Top housing of a walk-behind scrubber: it holds the control panel and is the handle by which the machine is steered.

- Datum: a point on the panel's centreline, 1,010 mm above the floor. The panel slopes down toward the operator at 51°. Distances run down the slope, sideways and square to the panel.
- Panel screws M5 at 2, ±66 and 144, ±56 mm. Boards behind need an opening of 124 by 136 mm.
- It stands on a column whose top is parallel to the panel, 106 mm below. M6 screws in 10 mm steel sleeves at 22, ±48 and 112, ±34, clamped between a 3 mm steel plate on the housing's floor and a 6 mm one under the column's top; cable hole 24 mm at 72, 0.
- A 10 mm shaft crosses at 128, 84 mm below, and turns in the housing; levers are pinned to it from 101 mm out. Their 7 mm bar, at −84 and 70 mm below, must meet the handle after about 16 mm.
- Hands 900 to 1,200 mm up; 300 N pull.
- Wet; 1,500 a year.

Housing and handle can be one hollow piece, so rotational moulding in HDPE suits: no joints to leak and modest tooling at this volume. The wall is 6 mm.

The handle is a loop 36 mm thick, with a cross spoke. Its front bar lies about 1,050 mm above the floor, 16 mm from the lever bar, which therefore stops against it.

A 300 N pull on the front bar weighs most on the spoke, which is 26 mm thick. Levered over the loop's rear ends, each side of it takes 150 × 222 / 113 = 295 N. At 62 mm from the housing that is 295 × 62 / 1,580 = 12 MPa, about half of HDPE's yield.

The moulding shrinks unevenly, so the holes for the 10 mm sleeves are 12 mm. The sleeves also keep the screws from crushing the plastic. The panel's inserts sit in blind moulded bosses. The panel opening is routed afterwards, and two 5 mm holes drain the lowest corner.

The part in CadQuery (millimetres):

```python
"""Console."""

import math
import cadquery as cq

SIDES = (-1, 1)

WALL = 6
EDGE_R = 10
CORNER_FILL = 0.8
CONSOLE_AT, CONSOLE_TILT, CONSOLE_BASE = (500, 0, 1010), 51, -106
PANEL_T, FILM_T = 2, 0.3
CONSOLE_TOP = -PANEL_T - FILM_T
CONSOLE_PLAN = [(-20, -88, 22), (76, -110, 160), (260, -66, 0), (260, 66, 0), (76, 110, 160), (-20, 88, 22), (-34, 0, 200)]
CONSOLE_SIDE = [(-80, CONSOLE_BASE, 0), (210, CONSOLE_BASE, 13), (210, -81, 13), (174, -52, 6), (174, CONSOLE_TOP, 14), (-80, CONSOLE_TOP, 0)]
GRIP_D, GRIP_V = 36, -32
GRIP_PATH = [(143, -60, 0), (143, -160, 40), (55, -172, 180), (-68, -124, 40), (-84, 0, 600), (-68, 124, 40), (55, 172, 180), (143, 160, 40), (143, 60, 0)]
SPOKE_U, SPOKE_D = 30, 26
KEY_BOSS = ((568, 0, 828), 56, 40, 14)  # centre of its root (in the machine's frame, as CONSOLE_AT: x to the rear, z up from the floor), width, height and rise of its face
INSERTS = {5: (8, 12)}  # thread: hole and length of the heat-set insert, each in a blind moulded boss
BOSS_ROOT = 1.5  # the radius in which powder gathers at the foot of a boss
CONSOLE_HOLE = 12
HARNESS_HOLE = 24
PANEL_SCREWS = [(u, side * y) for u, y in ((2, 66), (144, 56)) for side in SIDES]
OPENING = (10, 134, -68, 68, 16)
CONSOLE_DRAINS, DRAIN_D = [(CONSOLE_SIDE[1][0] - CONSOLE_SIDE[1][2], side * 36, CONSOLE_BASE + CONSOLE_SIDE[1][2]) for side in SIDES], 5  # in its lowest corner
CONSOLE_SCREWS, CONSOLE_DUCT = [(u, side * y) for u, y in ((22, 48), (112, 34)) for side in SIDES], (72, 0)
BAIL_AXIS = (128, -84)
BAIL_SHAFT_D = 10
BAIL_LUG_Y = 101


def track(points, inset=0, closed=True):
    """A wire through corners (a, b, radius), moved to its left by inset."""
    up = cq.Vector(0, 0, 1)
    spots, count, corners = [cq.Vector(p[0], p[1], 0) for p in points], len(points), []
    for k, here in enumerate(spots):
        before = (here - spots[k - 1]).normalized() if closed or k else (spots[1] - here).normalized()
        after = (spots[(k + 1) % count] - here).normalized() if closed or k < count - 1 else before
        turn = math.atan2(before.cross(after).z, before.dot(after))
        left = (up.cross(before) + up.cross(after)).normalized()
        here = here + left * (inset / math.cos(turn / 2))
        radius = points[k][2] if len(points[k]) > 2 else 0
        radius = max(radius - math.copysign(1, turn) * inset, 0) if radius else 0
        reach, bulge = radius * abs(math.tan(turn / 2)), math.copysign(radius / math.cos(turn / 2) - radius, turn)
        corners.append((here - before * reach, here + left * bulge, here + after * reach))
    edges = []
    for k, (start, middle, end) in enumerate(corners):
        if (end - start).Length > 1e-6:
            edges.append(cq.Edge.makeThreePointArc(start, middle, end))
        following = corners[(k + 1) % count][0]
        if (closed or k < count - 1) and (following - end).Length > 1e-6:
            edges.append(cq.Edge.makeLine(end, following))
    return cq.Wire.assembleEdges(edges)


def outline(plane, origin, points, inset=0):
    """A workplane with the closed track drawn on it, ready to extrude or revolve."""
    sheet = cq.Workplane(plane, origin=origin)
    return sheet.newObject([track(points, inset).moved(sheet.plane.location)]).toPending()


def creases(body, least=28):
    """The edges at which two faces meet at more than that angle."""
    shape = body.val()

    def sharp(edge):
        faces = edge.ancestors(shape, "Face").Faces()
        if len(faces) != 2 or edge.Length() <= 1e-4:
            return False
        middle = edge.positionAt(0.5)
        return math.degrees(faces[0].normalAt(middle).getAngle(faces[1].normalAt(middle))) > least

    return body.edges().filter(sharp)


def key_boss(inset):
    at, width, height, rise = KEY_BOSS
    w, h, face_x = width / 2, height / 2, at[0] + rise - inset
    corners = [(-w, -h, 6), (w, -h, 6), (w, h, 6), (-w, h, 6)]
    rims = [outline("YZ", (face_x - drop, 0, at[2]), corners, inset * 0.4 - drop * 0.8).val() for drop in (0, 2 * rise)]
    r = 11 + inset / 3
    recess = cq.Solid.makeCone(r - 1.5, r + 1.5, 2, cq.Vector(face_x - 1, 0, at[2]), cq.Vector(1, 0, 0))
    console_frame = cq.Location(cq.Vector(*CONSOLE_AT), cq.Vector(0, 1, 0), CONSOLE_TILT)
    boss = cq.Solid.makeLoft(rims, True).cut(recess).moved(console_frame.inverse)
    block = cq.Workplane(origin=(0, 0, CONSOLE_BASE + 22)).box(300, 200, -CONSOLE_BASE - 22, centered=(False, True, False))
    return cq.Workplane(obj=boss).intersect(block)


def console_skin(inset):
    body = outline("XZ", (0, 200, 0), CONSOLE_SIDE, inset).extrude(400)
    body = body.intersect(outline("XY", (0, 0, -200), CONSOLE_PLAN, inset).extrude(250))
    body = creases(body).fillet(EDGE_R - inset * CORNER_FILL)

    path = track(GRIP_PATH, closed=False).translate(cq.Vector(0, 0, GRIP_V))
    start = cq.Plane(origin=(GRIP_PATH[0][0], GRIP_PATH[0][1], GRIP_V), xDir=(0, 0, -1), normal=(0, -1, 0))
    grip = cq.Workplane(start).circle(GRIP_D / 2 - inset).sweep(path, transition="transformed")
    spoke = cq.Solid.makeCylinder(SPOKE_D / 2 - inset, 322, cq.Vector(SPOKE_U, -161, GRIP_V), cq.Vector(0, 1, 0))
    body = body.union(grip).union(cq.Workplane(obj=spoke))
    body = creases(body, 15).fillet(4 + inset)

    body = body.union(key_boss(inset))
    spot = cq.Vertex.makeVertex(CONSOLE_SIDE[4][0] - inset, 0, -39 - inset)
    root = min(body.edges().vals(), key=lambda e: e.distance(spot))
    return body.newObject([root]).fillet(1 + inset)


def insert_boss(thread, inset, root=0):
    """The blind hole that a round-nosed pin in the mould leaves, or with inset = WALL the boss that forms round it: no insert pierces a wall."""
    d, length = INSERTS[thread]
    r, wall = d / 2 + inset, 0.1 - inset
    foot = [(r, wall, root), (r + root, wall), (r + root, 0.5)] if root else [(r, 0.5)]
    return outline("XZ", (0, 0, 0), [(0, -length - r), (r, -length - r, r - 0.5), *foot, (0, 0.5)]).revolve(360, (0, 0, 0), (0, 1, 0))


def at_panel_screws(tool):
    shape = tool.val()
    return cq.Workplane(origin=(0, 0, CONSOLE_TOP)).pushPoints(PANEL_SCREWS).eachpoint(lambda loc: shape.moved(loc), True)


cavity = console_skin(WALL).cut(at_panel_screws(insert_boss(5, WALL, BOSS_ROOT)))
part = console_skin(0).cut(cavity).cut(at_panel_screws(insert_boss(5, 0)))

under = cq.Workplane(origin=(0, 0, CONSOLE_BASE - 0.5))
part = part.cut(under.pushPoints(CONSOLE_SCREWS).circle(CONSOLE_HOLE / 2).extrude(WALL + 3.5))
part = part.cut(cq.Workplane(origin=(*CONSOLE_DUCT, CONSOLE_BASE - 0.5)).circle(HARNESS_HOLE / 2).extrude(WALL + 3.5))

for side in SIDES:
    pivot = cq.Solid.makeCylinder((BAIL_SHAFT_D + 0.3) / 2, 16.5, cq.Vector(BAIL_AXIS[0], side * (BAIL_LUG_Y + 0.5), BAIL_AXIS[1]), cq.Vector(0, -side, 0))
    part = part.cut(cq.Workplane(obj=pivot))

down = cq.Vector(math.sin(math.radians(CONSOLE_TILT)), 0, -math.cos(math.radians(CONSOLE_TILT)))
for centre in CONSOLE_DRAINS:
    drain = cq.Solid.makeCylinder(DRAIN_D / 2, WALL + 3.5, cq.Vector(*centre) + down * (CONSOLE_SIDE[1][2] + 0.5), down * -1)
    part = part.cut(cq.Workplane(obj=drain))

u0, u1, y0, y1, opening_r = OPENING
opening = (
    cq.Workplane(origin=(u0, y0, CONSOLE_TOP - WALL - 1))
    .box(u1 - u0, y1 - y0, WALL + 1 - CONSOLE_TOP, centered=False)
    .edges("|Z")
    .fillet(opening_r)
)

result = part.cut(opening)
```
